Each eye of a robot's levelling links turns on two 40 x 62 x 15 mm tapered roller bearings, and this piece keeps their inner rings 8 mm apart. A 40.03 mm pin is pushed through rings and spacer at assembly, when nobody can see or reach the spacer; six M6 screws then clamp the stack with up to 90 kN. Between the bearings the eye's bore is 56 mm, and the eye turns while the spacer stands still. From 45 mm diameter outward, nothing may come within 3 mm of either bearing, because the cages run there. The gap between the rings varies a little from pair to pair. With four to a robot, 1,600 are needed a year.

The hidden assembly decides the shape. A plain sleeve would drop to the bottom of the eye and block the pin. This one has a rim 55.6 mm across, which rests in the 56 mm bore and holds the spacer within 0.2 mm of centre, so the pin's chamfer finds the 40.1 mm hole. Once the pin is through, the rim runs clear of the eye.

The rim is only 2 mm wide, in the middle of the 8 mm length. The ends are 45 mm across for 3 mm each, which keeps the cages free.

Inside their chamfers the end faces have about 247 mm², so 90 kN presses them with some 365 MPa. Mild steel would yield; 42CrMo4 doesn't. The piece is turned from bar, and its faces are ground to suit each pair of bearings.

The model, in OpenSCAD:

```openscad
// Bearing spacer.

$fn = 180;

BEARING = [40, 62, 15];  // 32908
PIVOT_SEAL = [48, 62, 6];
BEARING_DEPTH = PIVOT_SEAL[2] + BEARING[2];
// between these diameters, nothing comes nearer to a bearing's cage side
SHOULDER_BORE = 56;
CONE_ABUTMENT = 45;
CAGE_ROOM = 3;
EYE_WIDTH = 50;
SPACER_LENGTH = EYE_WIDTH - 2 * BEARING_DEPTH;  // ground to suit each pair of bearings

edge = 0.3;  // every edge is chamfered
bore_r = (BEARING[0] + 0.1) / 2;
end_r = CONE_ABUTMENT / 2;
collar_r = (SHOULDER_BORE - 0.4) / 2;

module bearing_spacer() {
    rotate_extrude()
        polygon([
            // outside
            [end_r - edge, 0],
            [end_r, edge],
            [end_r, CAGE_ROOM],
            [collar_r - edge, CAGE_ROOM],
            [collar_r, CAGE_ROOM + edge],
            [collar_r, SPACER_LENGTH - CAGE_ROOM - edge],
            [collar_r - edge, SPACER_LENGTH - CAGE_ROOM],
            [end_r, SPACER_LENGTH - CAGE_ROOM],
            [end_r, SPACER_LENGTH - edge],
            [end_r - edge, SPACER_LENGTH],
            // inside
            [bore_r + edge, SPACER_LENGTH],
            [bore_r, SPACER_LENGTH - edge],
            [bore_r, edge],
            [bore_r + edge, 0]
        ]);
}

bearing_spacer();
```
